Needed: a pair of lugs that join an electric actuator to the steel yoke it raises and lowers.

- The actuator's rod is 20 mm round and ends 10 mm past its cross hole, with a 3 mm chamfer. A 6 mm pin goes through it.
- The lugs stand on the yoke's flat top, 6 mm mild steel, one on each side of the rod, with 21 mm between them. The yoke's ends turn up, 186 mm outside each lug.
- The rod leans between 23 and 34 degrees from upright as it works, and must not touch the yoke.
- Load: 1,500 N along the rod, either way, shared by the pair.
- Splashed with detergent water.
- 800 lugs a year.

First the pin's height. The chamfered rod end sweeps a radius of 12.2 mm about the pin (10 across, 7 along), so I set the hole 14 above the yoke.

Each lug takes 750 N. At 34 degrees, 419 N of that pushes sideways, 14 mm above the weld. On a root of 24 x 3 this bends to 20 MPa, and the upright part adds 9. The pin bears on 6 x 3 mm, which is 42 MPa. So 3 mm S235 is plenty, laser-cut flat and welded on. The top reaches 11 past the pin's centre, with its corners rounded by 9.

The hole is 6.2 mm, laser-cut with the outline. The pair can't be drilled in line on the yoke: its upturned ends stand in the drill's way, and 14 mm over the plate is too low for a chuck. So each pair is welded on in a jig, with a 6.1 mm pin through both holes and a 21 mm block between the lugs. The holes are plugged for powder coating, which would take 0.1 to 0.2 mm off their diameter, and greased when the actuator's pin goes in.

CAD program (CadQuery, mm):

```python
"""Yoke ear, drawn upside down: the pin's axis runs through the origin, and the edge that is welded to the yoke lies at z = 14."""

import cadquery as cq

THIN_T = 3
CLEVIS_W = 24
YOKE_EAR = 14
PIN_D = 6

bottom = 1 - CLEVIS_W / 2

result = (
    cq.Workplane("YZ")
    .center(0, (YOKE_EAR + bottom) / 2)
    .rect(CLEVIS_W, YOKE_EAR - bottom)
    .extrude(THIN_T / 2, both=True)
    .edges("|X").edges("<Z").fillet(9)
    .faces(">X").workplane(origin=(0, 0, 0))
    .hole(PIN_D + 0.2)
)
```
